Two silencers lie side by side in one aluminium housing behind a blower. Their open end needs a cover that also carries the pipework.

With the point midway between the ducts as datum:
- Housing end: 210 x 90, corners of 22 radius, two 70 bores at ±60. Foam sleeves with a 44 bore fill them and must stay in.
- Four M6 studs come through at ±92 / ±32 and are tightened from outside.
- Each duct continues through a 40 opening into a round pipe flange, 78 across and 6 thick. Three M5 x 16 screws on a 65 circle hold it, the first straight up.
- A valve of about 4 kg hangs from one flange, 147 out.
- The joint is sealed with liquid gasket against 0.15 bar.
- Yearly need: 120.

The flange screws can't have nuts, because the foam lies behind them. The plate must hold their thread, and that sets its thickness. At 15 mm an M5 x 16 screw through a 6 mm flange gets 10 of thread and ends 5 short of the foam. The valve's 40 N at 147 gives about 6 Nm, which is little for three such screws.

The outline follows the housing, 210 x 90 with 22 corners, so the whole rim seals. The 40 openings are smaller than the foam's 44 bore and keep the sleeves in. The stud holes are a close 6.6, which leaves each nut a good seat.

A flat plate with round holes needs no tooling: the laser cuts it from 6061-T6, and the small holes are drilled and tapped. Powder coating follows.

CAD program (OpenSCAD, mm):

```openscad
// End plate. The origin lies 130 above the point midway between the ducts, on the housing's end face; y is up, and z points away from the housing.

$fn = 96;
eps = 0.01;

CLEAR_6 = 6.6;

PORT_X = 60;
PORT_Y = -130;
PORT_D = 40;
PORTS = [[-PORT_X, PORT_Y], [PORT_X, PORT_Y]]; // outlet, inlet
MUFFLER = [210, 90];
MUFFLER_R = 22;
TIES = corners(92, 32, [0, PORT_Y]);
END_PLATE_T = 15;
FLANGE_SCREWS = circle_of(65, 3, 90);
FLANGE_TAPS = [for (p = PORTS, s = FLANGE_SCREWS) p + s];

function polar(r, angle) = [r * cos(angle), r * sin(angle)];

function circle_of(d, count, first = 0) =
    [for (k = [0 : count - 1]) polar(d / 2, first + 360 * k / count)];

function corners(x, y, centre = [0, 0]) =
    [for (i = [-1, 1], j = [-1, 1]) centre + [i * x, j * y]];

module rectangle(size, r) {
    offset(r = r)
        square([size[0] - 2 * r, size[1] - 2 * r], center = true);
}

module bore(d, z0, z1, spots = [[0, 0]]) {
    for (p = spots)
        translate([p[0], p[1], z0 - eps])
            cylinder(d = d, h = z1 - z0 + 2 * eps);
}

difference() {
    translate([0, PORT_Y, 0])
        linear_extrude(END_PLATE_T)
            rectangle(MUFFLER, MUFFLER_R);
    bore(PORT_D, 0, END_PLATE_T, PORTS);
    bore(CLEAR_6, 0, END_PLATE_T, TIES);
    bore(5, 0, END_PLATE_T, FLANGE_TAPS);
}
```
